Turning this part by a knob raises the suction pad of a juicer by 4.4 mm, through a 1.9 mm thick steel lifter with a window 10.4 mm wide, which loads its middle with 360 N. From that middle, bearing ribs with 5.4 mm holes lie at 9.6 to 13.2 and 16.4 to 20.0 mm on both sides; the part goes in from the knob's side, where the ribs have slots 5.4 mm wide and 7.6 mm high. The knob's plastic hub, 13.6 mm in diameter, lies from 45.0 to 54.7 mm out, with more knob beyond it, and must pass on 0.95 N m; at the other end a push-on cap for a 5 mm rod seats at 55.2 mm and needs 2.8 to 3.5 mm of rod. Splashes reach it, and 100,000 a year are needed.

One bent wire replaces a turned shaft with a cam: 5 mm C10C, zinc plated. The middle is set off by 2.2 mm, half the lift, over a 6 mm straight. The 35° jogs end 9.3 mm from the middle, just inside the first ribs. The whole offset is 7.2 mm high and passes the 7.6 mm slots.

Taken between the centres of the inner ribs, the load bends the wire with 360 × 22.8 / 4 = 2,050 N mm, or 167 MPa over its 12.3 mm³ section modulus.

At the knob's end 12 mm is flattened to 9.8 × 2 mm, so the hub can't slip round it. A 4 mm eye through the flat lets the plastic lock it endwise. The far end stands 3.15 mm beyond the cap's seat and is chamfered for pressing on.

The part in FreeCAD (millimetres):

```python
"""Eccentric shaft."""

import FreeCAD as App
import Part
from FreeCAD import Vector
from math import cos, radians, sin, tan

SHAFT_D, THROW, THROW_L, JOG_ANGLE, JOG_R = 5, 2.2, 6, 35, 5
SHAFT_Y, SHAFT_FLAT, EYE_D = (-57, 58.35), 12, 4  # the knob keys through an eye in the flat
FLAT_W, FLAT_T, FLAT_RUN = 1.96, 0.4, 1.2  # a hammered end's width, thickness and run-out, in rod diameters


def hammered(plane, d, length):
    """A rod's flattened end and its run-out, along the plane's normal, wide along its x."""
    w, t = FLAT_W * d, FLAT_T * d
    corners = [
        Vector(-w / 2, -t / 2, length),
        Vector(w / 2, -t / 2, length),
        Vector(w / 2, t / 2, length),
        Vector(-w / 2, t / 2, length),
    ]
    rect = Part.makePolygon(corners + corners[:1])
    circle = Part.Wire(Part.makeCircle(d / 2, Vector(0, 0, length + FLAT_RUN * d)))
    run_out = Part.makeLoft([rect, circle], True)
    flat = Part.makeBox(w, t, length, Vector(-w / 2, -t / 2, 0))
    end = run_out.fuse(flat).removeSplitter()
    end.Placement = plane
    return end


def shaft_path(start):
    """The shaft's centre line, from the hammered end's run-out."""
    angle = radians(JOG_ANGLE)
    trim = JOG_R * tan(angle / 2)  # from a corner to the ends of its bend
    dy, dz = trim * cos(angle), trim * sin(angle)
    my, mz = JOG_R * sin(angle / 2), JOG_R * (1 - cos(angle / 2))  # from a bend's level end to its middle
    inner = THROW_L / 2 + trim
    outer = inner + THROW / tan(angle)

    def line(a, b):
        return Part.LineSegment(Vector(0, *a), Vector(0, *b)).toShape()

    def arc(a, b, c):
        return Part.Arc(Vector(0, *a), Vector(0, *b), Vector(0, *c)).toShape()

    return Part.Wire([
        line((start, 0), (-outer - trim, 0)),
        arc((-outer - trim, 0), (-outer - trim + my, -mz), (-outer + dy, -dz)),
        line((-outer + dy, -dz), (-inner - dy, -THROW + dz)),
        arc((-inner - dy, -THROW + dz), (-THROW_L / 2 - my, -THROW + mz), (-THROW_L / 2, -THROW)),
        line((-THROW_L / 2, -THROW), (THROW_L / 2, -THROW)),
        arc((THROW_L / 2, -THROW), (THROW_L / 2 + my, -THROW + mz), (inner + dy, -THROW + dz)),
        line((inner + dy, -THROW + dz), (outer - dy, -dz)),
        arc((outer - dy, -dz), (outer + trim - my, -mz), (outer + trim, 0)),
        line((outer + trim, 0), (SHAFT_Y[1], 0)),
    ])


def make_shaft():
    start = SHAFT_Y[0] + SHAFT_FLAT + FLAT_RUN * SHAFT_D
    profile = Part.Wire(Part.makeCircle(SHAFT_D / 2, Vector(0, start, 0), Vector(0, 1, 0)))
    shaft = shaft_path(start).makePipeShell([profile], True, False)
    tip = max(shaft.Faces, key=lambda face: face.CenterOfMass.y)
    shaft = shaft.makeChamfer(0.5, tip.Edges)
    end = App.Placement(Vector(0, SHAFT_Y[0], 0), App.Rotation(Vector(1, 0, 0), -90))
    eye = Part.makeCylinder(
        EYE_D / 2, 2 * SHAFT_D, Vector(0, SHAFT_Y[0] + SHAFT_FLAT / 2, -SHAFT_D)
    )
    return shaft.fuse(hammered(end, SHAFT_D, SHAFT_FLAT)).cut(eye).removeSplitter()


result = make_shaft()
Part.show(result)
```
